Riders' cabins of many makes are bolted to this part, the upper face of a motion platform's moving frame. It must be flat, and dealers drill it to suit each cabin. Underneath, it is joined to three steel pads, 120° apart, by upright walls 30 mm high and 4 mm thick, which run all round just inside each pad's edges and close the space between. Seen from above, each pad is a trapezium, 220 mm wide at 479 mm from the centre and 404 mm wide at 320 mm. The legs act on the pads. The cabin with its riders weighs up to 150 kg and may be started upward at 5 m/s², and a third of it may rest midway between two pads. Every kilogram here is moved by the drives. It works indoors, and people board over its edge. One goes into each machine, 100 a year.

Dealers need a face that they can drill almost anywhere and that welds to the pads' walls, so this is one flat plate of S235, cut by laser and powder coated with the frame. Holes must stay clear of the walls, whose welds they would cut. Inside the walls no nut can be reached, so holes there are tapped.

Its outline follows the pads' outer sides and joins them with straight edges, 937 × 814 mm in all. The middle carries nothing and is cut out, which saves 18 kg of 41. A band 111 mm wide remains along each long side, and the opening ends where the pads begin, 320 mm from the centre.

Between two pads the band hangs free for 352 mm at its outer edge and 480 mm at its inner edge. A third of the cabin at its middle is 50 × 14.8 = 740 N. On a section of 111 × 10 mm the longer span gives 740 × 480 ÷ 4 ÷ 1,850 = 48 MPa and at most 0.9 mm of sag, so 10 mm is enough.

The outer upper edge is ground to a 1.5 mm chamfer for the people who step over it. The opening's corners have a 25 mm radius.

The model, in CadQuery:

```python
"""Top plate. Its face is drilled to suit the cabin that it carries."""

import math
import cadquery as cq

TAN30 = math.tan(math.radians(30))
CORNERS = (0, 120, 240)
REAR_FACE = 90
TOP_LONG, TOP_SHORT, TOP_T, TOP_CORNER_R, FRAME_EDGE = 720, 220, 10, 10, 1.5
TOP_APOTHEM = (TOP_LONG + 2 * TOP_SHORT) * TAN30 / 2
TOP_REACH = (2 * TOP_LONG + TOP_SHORT) * TAN30 / 2
OPENING_APOTHEM, OPENING_R = 224, 25
PAD_INNER = 320


def turn(x, y, angle):
    """The point (x, y) turned about the origin."""
    a = math.radians(angle)
    return x * math.cos(a) - y * math.sin(a), x * math.sin(a) + y * math.cos(a)


def three_cornered(reach, apothem, toward):
    """Corners of a triangle of that apothem, cut off at reach; one short side faces toward."""
    half = (2 * apothem - reach) * TAN30
    return [turn(reach, s * half, toward + a) for a in CORNERS for s in (-1, 1)]


def outline(corners, radius):
    """A sketch through corners (x, y), all rounded to radius."""
    return cq.Sketch().polygon([*corners, corners[0]]).vertices().fillet(radius)


TOP_OUTLINE = three_cornered(TOP_REACH, TOP_APOTHEM, REAR_FACE)
TOP_OPENING = three_cornered(PAD_INNER, OPENING_APOTHEM, REAR_FACE)

opening = cq.Workplane("XY").placeSketch(outline(TOP_OPENING, OPENING_R)).extrude(TOP_T)

result = (
    cq.Workplane("XY")
    .placeSketch(outline(TOP_OUTLINE, TOP_CORNER_R))
    .extrude(TOP_T)
    .faces(">Z")
    .edges()
    .chamfer(FRAME_EDGE)
    .cut(opening)
)
```
